A drone's landing gear has level crossbars that meet sloping legs. This part joins one end of a crossbar to a leg.
- Crossbar: a tube of 20 mm outside and 17 mm bore, ending 15 mm from the leg's axis.
- Leg: a 20 mm tube, leaning 9.0° from square to the crossbar.
- One M5 x 45 screw comes through the leg from its far side, on the crossbar's axis. Its head bears 12.2 mm beyond the leg's axis, on a nylon washer 14 mm across that is hollowed to fit the leg. A locking patch on the screw's thread keeps it from working loose.
- In a hard landing the crossbar pulls or pushes with 150 N.
- The leg must not be crushed or slide, and a bent leg must be replaceable in the field.
- Mud, water and fertiliser.
- Four in each aircraft, 40,000 a year.

The screw can pull the leg into a fitted seat, so no clamp is needed. One end of the part is that seat: a 20 mm trough, tilted 9°, which spreads the load over the leg and stops it from sliding sideways. The screw through the leg stops it from sliding lengthwise.

The screw is tightened to only 1 N m beyond the drag of its locking patch. It then pulls with about 1 / (0.2 x 0.005) = 1000 N, over six times the 150 N. The 4 N m or so that is usual for a stainless M5 would pull with 4000 N and could flatten the leg's 1.5 mm wall.

A neck about 22 mm across fills the 15 mm up to the crossbar and stops against its end. From there a plug 16.94 mm in diameter goes 18 mm into the tube and is glued. The bond has about 950 mm², so 150 N is only 0.16 MPa.

The screw's tip reaches 45 - 12.2 = 32.8 mm from the leg's axis. The last 8 mm of the plug, from 25 to 33 mm, is therefore solid and tapped M5. The rest is hollow, which saves weight and clears the screw.

At 40,000 a year it is die-cast in A380 along the plug, with a slight taper, then tapped and painted. The plug and the thread are masked from the paint: at its root the plug has only 0.03 mm of room all round in the tube, less than a usual coat, and the glue must grip bare metal.

The model, in CadQuery:

```python
"""Crossbar saddle."""

import math
import cadquery as cq

BELLY_Z = 432
BEAM_X = 183
BEAM_H = 20
LEG_D = 20
LEG_WALL = 1.5
LEG_TOP = (BEAM_X, -179, BELLY_Z - BEAM_H)
LEG_FOOT = (248, -298, 17)
SADDLE_NECK = 15
SADDLE_END = 33
SADDLE_NUT = 8

LEG_WAY = (cq.Vector(*LEG_FOOT) - cq.Vector(*LEG_TOP)).normalized()
KNEE_SLANT = math.degrees(math.asin(LEG_WAY.x))


def saddle_casting(slant):
    """Plugs a tube's end (along z) and sits on another tube; a screw through that one draws it tight."""
    plug = LEG_D / 2 - LEG_WALL - 0.03
    nut_seat = SADDLE_END - SADDLE_NUT
    piece = (
        cq.Workplane("XZ")
        .polyline([
            (6.5, 3),
            (LEG_D / 2 + 0.8, 3),
            (LEG_D / 2 + 1.1, SADDLE_NECK),
            (plug, SADDLE_NECK),
            (plug - 0.16, SADDLE_END - 1),
            (plug - 1, SADDLE_END),
            (0, SADDLE_END),
            (0, nut_seat),
            (5, nut_seat),
        ])
        .close()
        .revolve(360, (0, 0, 0), (0, 1, 0))
        .edges(cq.selectors.NearestToPointSelector((0, 0, nut_seat)))
        .fillet(1)
    )
    tube = (
        cq.Workplane("YZ")
        .circle(LEG_D / 2)
        .extrude(30, both=True)
        .rotate((0, 0, 0), (0, 1, 0), -slant)
    )
    return piece.cut(tube)


slant = KNEE_SLANT

screw = cq.Workplane("XY", origin=(0, 0, SADDLE_END)).circle(5 / 2).extrude(-SADDLE_NUT)

result = saddle_casting(slant).cut(screw)
```
